Crankshaft for a four-cylinder generator diesel at 1,500 rpm; 3,000 a year. x runs along the axis from the middle main bearing toward the fan; sizes in mm.

- Main shells: bore 75, width 24, at x = 0, ±106, ±212. The middle lower shell takes thrust: 29.8 over its 92 diameter flanges, bore chamfered 3.
- Rods: 34 wide with chamfered bores, on 55 pins at x = ±53 and ±159. Stroke 110; the outer pins stand opposite the inner two.
- Piston skirts come down to 71 above the axis.
- Loads: 60 kN on a pin, 200 N m to the flywheel.
- Oil arrives through the grooved main shells.
- Flywheel: face at x = -247, recess 80, six M12 bolts and an 8 dowel on a 58 circle. A seal runs on 80 diameter.
- Oil pump rotor: x = 238.6 to 247.6, bore 46.2 with flats 40.1 apart. The pump body's floor lies against its front face at x = 247.6, with a 40.2 bore for the shaft.
- Gear and pulley: bore 35, x = 258.6 to 339, key 10 × 8, M20 end bolt.

The shells fix the journals at 75 mm and the pins at 55 mm. With a 55 mm throw they overlap by 37.5 + 27.5 - 55 = 10 mm, which stiffens the webs against the 60 kN.

I choose drop-forged 42CrMo4, with journals and pins hardened and ground. All four pins lie in one plane, so the dies part flat; the web faces fall away from it at 3.5 degrees. The webs are 18.5 mm thick at the parting.

Every pin and journal runs into its webs in an R3 fillet, which the narrow shells and chamfered bores leave room for. The middle journal is 30 mm wide, giving 0.2 mm of end play. Counterweights stop at 68 mm radius, below the skirts.

Slanted 7 mm oilways, drilled from both ends, feed the pins from the first, middle and last mains. The nose steps down from 46 to 40 to 35 mm so that rotor, gear and pulley slide on from the front. The 46 mm seat ends at x = 247.1, 0.5 mm short of the pump body's floor. If it ended level with the floor, its shoulder would rub there when the shaft floats forward by its 0.1 mm; now 0.4 mm is left with the shaft fully forward, and the flats still drive the rotor over 8.5 mm of its width.

The part in FreeCAD (millimetres):

```python
"""Crankshaft."""

import FreeCAD as App
import Part
from FreeCAD import Vector
from math import acos, atan2, cos, hypot, radians, sin, tan

SIDES = (-1, 1)
THREAD = {12: 1.75, 20: 2.5}  # pitches
RUN = 0.06
PINCH = 0.02  # a hole that grips a dowel or spindle is reamed so much under size, and one that slips over a dowel so much over
GRIP = 8 - PINCH


def tap_drill(d):
    return round(d - THREAD[d] + 0.01, 1)


def bar(x, length, d, y=0, z=0):
    """A round bar along X."""
    return Part.makeCylinder(d / 2, length, Vector(x, y, z), Vector(1, 0, 0))


def band(circles):
    """The outline of a band laid anticlockwise round circles (y, z, r). A negative r is a hollow corner."""
    following = circles[1:] + circles[:1]
    normals = []
    for (u, v, r), (u2, v2, r2) in zip(circles, following):
        out = atan2(v2 - v, u2 - u) - acos((r - r2) / hypot(u2 - u, v2 - v))
        normals.append(Vector(0, cos(out), sin(out)))
    edges = []
    for (u, v, r), (u2, v2, r2), before, after in zip(circles, following, normals[-1:] + normals[:-1], normals):
        centre = Vector(0, u, v)
        middle = (before + after).normalize()
        end = centre + after * r
        edges.append(Part.Arc(centre + before * r, centre + middle * r, end).toShape())
        edges.append(Part.LineSegment(end, Vector(0, u2, v2) + after * r2).toShape())
    return Part.Face(Part.Wire(edges))


THROW = 55
PITCH = 106
CYLINDERS = [PITCH * (1.5 - i) for i in range(4)]  # number 1 is at the fan end
MAINS = [PITCH * (2 - i) for i in range(5)]
END = 230
PLATE = 8.6
FRONT = END + PLATE
MAIN_D = 75
PIN_D = 55
JOURNAL = 30
PIN_WIDTH = 34.6
FILLET, WEB, PIN_COLLAR = 3, (18.5, 37), 63  # every pin and journal runs into its webs in a ground fillet; the faces of a web, from the middle of its pin
NOSE_D, NOSE_END, TAIL_D, TAIL_END, COLLAR_D = 35, 336, 80, -247, 92
THROWS = [1, -1, -1, 1]  # pins 1 and 4 stand at the top
ROTOR_WIDTH = 9
ROTOR_SEAT = 46
ROTOR_FLATS = 40
GEAR_X = FRONT + 20
NOSE = [(MAINS[0] + JOURNAL / 2, ROTOR_SEAT), (FRONT + ROTOR_WIDTH - 0.5, ROTOR_FLATS - RUN), (GEAR_X, NOSE_D - 0.04)]  # from x, diameter; the rotor's seat stops 0.5 short of the pump body's floor
JOURNALS = [(x - JOURNAL / 2 - 4 * (x == MAINS[4]), x + JOURNAL / 2 + 4 * (x == MAINS[0])) for x in MAINS]  # from, to; the outer two are open toward the ends
FLYWHEEL_DOWEL = (0, 29)
CRANK_KEY = (GEAR_X + 1, GEAR_X + 41, 10, 8)
OILED = list(zip(CYLINDERS, THROWS, (1, -1, 1, -1)))  # each pin is fed from the main bearing on this side
OILWAY_ENDS = [
    (Vector(x + 9 * s, 0, up * (THROW + PIN_D / 2)), Vector(x + s * PITCH / 2, 0, -up * MAIN_D / 2))
    for x, up, s in OILED
]  # drilled from both ends


def wedge(x0, x1, draft=3.5):
    """A slab across the crankshaft whose faces fall away from the parting at y = 0."""
    fall = 70 * tan(radians(draft))
    points = [(x0, 0), (x0 + fall, -70), (x1 - fall, -70), (x1, 0), (x1 - fall, 70), (x0 + fall, 70)]
    outline = Part.makePolygon([Vector(x, y, -100) for x, y in points + points[:1]])
    return Part.Face(outline).extrude(Vector(0, 0, 200))


def round_journal(d, start, end, z=0):
    """The room round a journal between its two fillets."""
    foot = d / 2 + FILLET
    bend = FILLET * sin(radians(45))
    a, b = Vector(start, foot + 12, 0), Vector(start, foot, 0)
    c, e = Vector(start + FILLET, d / 2, 0), Vector(end - FILLET, d / 2, 0)
    f, g = Vector(end, foot, 0), Vector(end, foot + 12, 0)
    outline = Part.Wire([
        Part.LineSegment(a, b).toShape(),
        Part.Arc(b, Vector(start + FILLET - bend, foot - bend, 0), c).toShape(),
        Part.LineSegment(c, e).toShape(),
        Part.Arc(e, Vector(end - FILLET + bend, foot - bend, 0), f).toShape(),
        Part.LineSegment(f, g).toShape(),
        Part.LineSegment(g, a).toShape(),
    ])
    room = Part.Face(outline).revolve(Vector(0, 0, 0), Vector(1, 0, 0), 360)
    return room.translated(Vector(0, 0, z))


def crank_throw():
    """Webs with their counterweights, and the pin between its collars."""
    cheek = (
        band([(0, THROW, 37), (-63, 14, -18), (-55, -20, 10), (0, 0, 68), (55, -20, 10), (63, 14, -18)])
        .extrude(Vector(PITCH / 2, 0, 0))
        .common(wedge(*WEB))
    )
    crankpin = bar(-WEB[0] - 6, 2 * WEB[0] + 12, PIN_COLLAR, z=THROW).cut(
        round_journal(PIN_D, -PIN_WIDTH / 2, PIN_WIDTH / 2, THROW)
    )
    return cheek.fuse(crankpin).fuse(cheek.mirror(Vector(0, 0, 0), Vector(1, 0, 0)))


def keyseat(start, end, width, height, shaft):
    """A parallel key in the top of a shaft that lies along X."""
    z = shaft / 2 - 0.6 * height - 0.2
    r = width / 2
    a, b = Vector(start + r, -r, z), Vector(end - r, -r, z)
    c, d = Vector(end - r, r, z), Vector(start + r, r, z)
    outline = Part.Wire([
        Part.LineSegment(a, b).toShape(),
        Part.Arc(b, Vector(end, 0, z), c).toShape(),
        Part.LineSegment(c, d).toShape(),
        Part.Arc(d, Vector(start, 0, z), a).toShape(),
    ])
    return Part.Face(outline).extrude(Vector(0, 0, height))


# tail, main journals with their collars, throws and nose
crank = bar(TAIL_END, MAINS[4] - TAIL_END, TAIL_D)
crank = crank.makeChamfer(1, [e for e in crank.Edges if e.BoundBox.XMax < TAIL_END + 0.1])
for x in MAINS:
    start = x - JOURNAL / 2 - 12 * (x != MAINS[4])
    end = x + JOURNAL / 2 + 12 * (x != MAINS[0])
    crank = crank.fuse(bar(start, end - start, COLLAR_D))
throw = crank_throw()
for x, up in zip(CYLINDERS, THROWS):
    crank = crank.fuse(throw.rotated(Vector(0, 0, 0), Vector(1, 0, 0), 90 - 90 * up).translated(Vector(x, 0, 0)))
for (x, d), end in zip(NOSE, [n[0] for n in NOSE[1:]] + [NOSE_END]):
    crank = crank.fuse(bar(x, end - x, d))

for ends in JOURNALS:
    crank = crank.cut(round_journal(MAIN_D, *ends))

# rotor flats and key
for s in SIDES:
    corner = Vector(FRONT - 0.2, -20, s * (ROTOR_FLATS / 2 + 5) - 5)
    crank = crank.cut(Part.makeBox(GEAR_X - FRONT + 0.2, 40, 10, corner))
crank = crank.cut(keyseat(*CRANK_KEY, NOSE_D))

# flywheel bolts, dowel and a plain centre recess; a tap drill goes three pitches deeper than its thread
holes = []
for i in range(6):
    y, z = 29 * cos(radians(60 * i)), 29 * sin(radians(60 * i))
    holes.append(bar(TAIL_END, 21 + 3 * THREAD[12], tap_drill(12), y, z))
    holes.append(bar(TAIL_END, 21, 12, y, z))
holes.append(bar(TAIL_END, 8, GRIP, *FLYWHEEL_DOWEL))
holes.append(bar(TAIL_END, 6, 24))

depth = 27 + 3 * THREAD[20]
holes.append(bar(NOSE_END - depth, depth, tap_drill(20)))
holes.append(bar(NOSE_END - 27, 27, 20))

for a, b in OILWAY_ENDS:
    along = (b - a).normalize()
    holes.append(Part.makeCylinder(7 / 2, (b - a).Length + 10, a - along * 5, along))

for hole in holes:
    crank = crank.cut(hole)

result = crank.removeSplitter()
Part.show(result)
```
